- Leads a servo's flat three-wire lead, 4.5 x 1.5 mm, out through the case. It keeps dust out, and a 20 N pull on the lead must end here and not at the solder joints.
- Datum: lead's centre line; x = 0 at the end wall's inner face, outward positive.
- Wall: 0.85 mm thick, with an opening 6.2 wide and 2.9 high, centred on the lead. The case's seam crosses the opening, so the two halves close on the grommet.
- Inside: circuit board's edge at x = -1.1; ledge 1.8 mm above the centre line; floor 2.7 mm below it; 9.4 mm of width.
- Outside: a notch in the customer's frame, 9 mm wide, leaves 6 mm beyond the wall.
- Lead flexes in use; some grease and oil.
- Quantity: 3,000 a year.

Flexing, sealing and oil point to NBR, pressed in a two-part mould with a blade that forms the lead's slot.

The neck fills the wall's 0.85 mm and is 0.3 mm larger than the opening each way, so closing the case squeezes it onto the lead. The slot is 0.2 mm tight on the lead and bonded along its whole 6.7 mm, roughly 70 mm²; 20 N is then about 0.3 MPa in the bond.

Inside, a 0.9 mm flange takes the pull to the wall. It is 7.4 x 4.2 mm and set low, because the ledge leaves little height above while the floor leaves more below. It bears on about 12 mm² of wall, some 1.6 MPa at 20 N.

Outside, the body tapers from 7.4 x 3.5 to 6.6 x 3.2 mm over 4.95 mm. This supports the lead where it bends and stays within the notch.

The model, in build123d:

```python
"""Grommet. Along x from the inner flange's face, on the lead's centre line."""

from build123d import *

LENGTH = 40.5
REBATE = (38.8, 18.3, 5.1)
WIRE_D = 1.5
GROMMET_END, GROMMET_BODY, GROMMET_TIP = 25.2, (7.4, 3.5), (6.6, 3.2)
GROMMET_NOTCH, GROMMET_SQUEEZE = (6.2, 2.9), 0.3  # closing the case squeezes the neck onto the lead
LEAD_GRIP = 0.2  # the grommet is this much tight on the lead, and is bonded to it over its whole length
GROMMET_FLANGE = 0.9
FLANGE_DROP = 0.7

inner, outer = GROMMET_FLANGE, GROMMET_FLANGE + (LENGTH - REBATE[0]) / 2
end = GROMMET_END - REBATE[0] / 2 + GROMMET_FLANGE
with BuildPart() as grommet:
    with BuildSketch(Plane.YZ), Locations((0, -FLANGE_DROP / 2)):
        RectangleRounded(GROMMET_BODY[0], GROMMET_BODY[1] + FLANGE_DROP, 0.8)
    extrude(amount=inner)
    with BuildSketch(Plane.YZ.offset(inner)):
        RectangleRounded(*(size + GROMMET_SQUEEZE for size in GROMMET_NOTCH), 0.3)
    extrude(amount=outer - inner)
    for x, size in ((outer, GROMMET_BODY), (end, GROMMET_TIP)):
        with BuildSketch(Plane.YZ.offset(x)):
            RectangleRounded(*size, 0.8)
    loft()
    with BuildSketch(Plane.YZ):
        SlotOverall(3 * WIRE_D - LEAD_GRIP, WIRE_D - LEAD_GRIP)
    extrude(amount=end, mode=Mode.SUBTRACT)

result = grommet.part
```
